- Guides the sprung plunger of a suction cup and is clamped in a crossbar. It rides on a robot, so it should weigh under 10 g.
- Datum: its rear face, on the axis.
- Crossbar: two M14 x 1 nuts clamp from 5.5 to 17.5 mm. The channel's walls reach to 21 mm; fingers must grip in front of them.
- Plunger: travels 6 mm. A 7.85 mm stem leaves at the rear and a 10 mm rod at the front. A fitting on the stem, with a 9.7 mm face round a 7.6 mm gasket, lands on the datum as the outward stop. The plunger's head lands at 28 mm as the inward stop.
- Bearings: an acetal bush, 10.36 mm outside and 5.5 mm long, at the rear; a 10.4 mm ring on the plunger, running between 13.5 and 22.5 mm.
- A 10 mm spring between them pushes the bush rearward with up to 14.4 N.
- An M2.5 x 4 screw at 25 mm keeps the plunger from turning; its tip must lie 4 mm from the axis.
- Side load: up to 24 N at the ring. 4,000 a year.

Everything here lies on one axis, so the body is a turned sleeve. Aluminium 6061-T6 keeps it near 6 g; brass would be about three times that. Nickel plating covers it.

The bore is 10.5 mm for the ring and steps down to 10.3 mm for the bush. Both are bored from the front in one chucking, so the two bearings line up. The bore still leaves 1.1 mm of wall under the thread relief.

A 1 mm end wall backs the bush, so the spring cannot push it out and its press fit carries no axial load. The wall's 8.3 mm hole lets the gasket in but stops the fitting's face.

In front, a knurled collar 16 mm across and 6 mm long gives the finger grip, clear of the channel. It also thickens the wall for the M2.5 screw, whose head rests at 8 mm radius and so puts the tip at 4 mm.

The part in CadQuery (millimetres):

```python
"""Holder body. An M14 x 1 sleeve with a knurled collar and an end wall; its bore takes the bush, the spring and the plunger's guide ring from the front."""

import cadquery as cq

M14 = 14
EDGE = 0.3  # broken edges and lead-ins
BODY_LENGTH = 28
COLLAR_D, COLLAR_LENGTH = 16, 6
COLLAR_Z = BODY_LENGTH - COLLAR_LENGTH
KNURL_TEETH, KNURL_DEPTH = 42, 0.45  # straight knurl DIN 82 RAA 1.2
RELIEF_D, RELIEF_LENGTH = 12.7, 1.5
BODY_BORE, BUSH_SEAT = 10.5, 10.3  # bored H7 from the front: the guide ring's track, and behind it the bush's seat
END_WALL, END_BORE = 1, 8.3  # takes the spring's force from the bush, and is the stop for the fitting
BUSH_LENGTH = 5.5
BUSH_END = END_WALL + BUSH_LENGTH
STOPPER_Z = BODY_LENGTH - COLLAR_LENGTH / 2
STOPPER = 2.5


def body_outside():
    thread_r, relief, collar = M14 / 2, RELIEF_D / 2, COLLAR_D / 2
    return [(relief, 0), (thread_r, thread_r - relief), (thread_r, COLLAR_Z - RELIEF_LENGTH), (relief, COLLAR_Z - RELIEF_LENGTH), (relief, COLLAR_Z),
            (collar - EDGE, COLLAR_Z), (collar, COLLAR_Z + EDGE), (collar, BODY_LENGTH - EDGE), (collar - EDGE, BODY_LENGTH)]


def body_inside():
    track, seat, end, lead = BODY_BORE / 2, BUSH_SEAT / 2, END_BORE / 2, EDGE / 2
    return [(track + EDGE, BODY_LENGTH), (track, BODY_LENGTH - EDGE), (track, BUSH_END), (seat, BUSH_END - EDGE), (seat, END_WALL), (end, END_WALL), (end, lead), (end + lead, 0)]


body = cq.Workplane("XZ").polyline(body_outside() + body_inside()).close().revolve(360, (0, 0, 0), (0, 1, 0))

groove = (
    cq.Workplane("XY")
    .polyline([(0, KNURL_DEPTH), (-KNURL_DEPTH, 0), (0, -KNURL_DEPTH)])
    .close()
    .extrude(COLLAR_LENGTH)
    .val()
)
knurl = (
    cq.Workplane("XY", origin=(0, 0, COLLAR_Z))
    .polarArray(COLLAR_D / 2, 180 / KNURL_TEETH, 360, KNURL_TEETH)
    .eachpoint(lambda loc: groove.moved(loc), True)
)
stopper_hole = cq.Workplane("YZ", origin=(0, 0, STOPPER_Z)).circle(STOPPER / 2).extrude(COLLAR_D)

result = body.cut(knurl).cut(stopper_hole)
```
